Please close the forward end of the electronics box under a robot's tail. 300 a year.

Heights are from the underside of the electronics tray, widths from the robot's middle. Two frame posts, 30 mm wide, stand at ±140. Flush with their rear faces is a cross tube from 91.5 to 121.5 mm up. Side tubes begin at ±157.5 and have their undersides at 91.5. The box's side sheets end against this part, with their outsides at ±183.5.

When the tray is pushed home, a strip of foam on its end, from 5 to 15 mm up, must seal against this part across the whole width. Three cable runs pass through 24 mm grommets, 66 mm up, at −108, −20 and 20. It carries only the foam's pressure and the cables, and must keep out splashes.

Posts and cross tube share one rear face, so a flat sheet can lie on all three and be welded there. It needs no folds: 1.5 mm DC01, laser cut.

The sheet starts at the tray's underside, so the foam strip meets plain metal over its full height. It is 367 mm wide, out to the outsides of the box's side sheets. Under the side tubes it stops at 91.3 mm, leaving 0.2 mm. Between them, a tongue 314.6 mm wide rises to 106.5 mm. That laps the cross tube by 15 mm, which closes the joint against splashes and gives the weld an edge on solid tube. The tongue clears each side tube by 0.2 mm. At its foot the sheet's corners are rounded 4.2 mm, to follow the tubes' 4 mm corners at the same 0.2 mm; sharp ones would leave 1.9 mm holes there.

The lap doesn't cover the 0.2 mm slits under the side tubes, from 157.5 to 183.5 mm on each side, which would let splashes in. So each is closed along its whole length, round the corner and out to the side sheet, with a weld bead on the tray's side. The bead is run before painting but after the side sheets are in, so that it can't hold them off. It lies 76 mm above the foam and leaves that seal alone.

The three 24 mm grommet holes are cut in the same operation. With only foam and cables to hold, the sheet needs no ribs.

The model, in build123d:

```python
"""Box front. It lies on the rear posts and laps their cross tube. Origin: in the face toward the tray, at the robot's middle, on the ground 346 mm below the tray's underside; y is up."""

from math import acos, sin, tan
from build123d import *

VIA = "via"  # marks the middle point of an arc in an outline
DECK_Z, SKIN, SEAM = 469, 1.5, 0.2
RAIL_Y = 172.5
TUBE, TUBE_R = 30, 4
FRAME_TOP = DECK_Z - SKIN
FRAME_Z, FRAME_UNDER = FRAME_TOP - TUBE / 2, FRAME_TOP - TUBE
LOOM_Z, LOOM_Y, LOOM_HOLE = 412, {"power": -108, "front": -20, "signal": 20}, 24
BOX_Y = 183.5
TRAY_Z = 346
CUT = Mode.SUBTRACT
DOWN = (Align.CENTER, Align.CENTER, Align.MAX)


def both(half):
    """A whole outline from its right half."""
    return [*half, *((-p[0], *p[1:]) for p in reversed(half) if p[0])]


def face_of(points):
    """A face from corners (x, y). A third value rounds the corner or, if negative, chamfers it; VIA makes it the middle of an arc."""
    spots, marks = [Vector(*p[:2]) for p in points], []
    for k, point in enumerate(points):
        here, how = spots[k], point[2] if len(point) > 2 else 0
        if not how or how == VIA:
            marks.append((here, how))
            continue
        back, on = (spots[k - 1] - here).normalized(), (spots[(k + 1) % len(spots)] - here).normalized()
        half = acos(back.dot(on)) / 2
        reach = how / tan(half) if how > 0 else -how
        crest = [(here + (back + on).normalized() * (how / sin(half) - how), VIA)] if how > 0 else []
        marks += [(here + back * reach, 0), *crest, (here + on * reach, 0)]
    edges = []
    for k, (here, how) in enumerate(marks):
        after, next_how = marks[(k + 1) % len(marks)]
        if how == VIA:
            edges.append(Edge.make_three_point_arc(marks[k - 1][0], here, after))
        elif next_how != VIA and (after - here).length > 1e-6:
            edges.append(Edge.make_line(here, after))
    return Face(Wire(edges))


def outline(points, mode=Mode.ADD):
    add(face_of(points), mode=mode)


def prism(plane, points, amount, mode=Mode.ADD, **more):
    """Extrudes an outline drawn on the plane."""
    with BuildSketch(plane) as sketch:
        outline(points)
    extrude(sketch.sketch, amount, mode=mode, **more)


def holes(d, places, z, depth):
    """Holes that go down from the height z."""
    with Locations(*((x, y, z) for x, y in places)):
        Cylinder(d / 2, depth, align=DOWN, mode=CUT)


# Its corners follow the side tubes'. The slits under these tubes are welded shut before painting; the beads are left out
inner = RAIL_Y - TUBE / 2 - SEAM
with BuildPart() as wall:
    prism(Plane.XY, both([(BOX_Y, TRAY_Z), (BOX_Y, FRAME_UNDER - SEAM), (inner, FRAME_UNDER - SEAM, TUBE_R + SEAM), (inner, FRAME_Z)]), -SKIN)
    holes(LOOM_HOLE, [(y, LOOM_Z) for y in LOOM_Y.values()], 0, SKIN)

result = wall.part
```
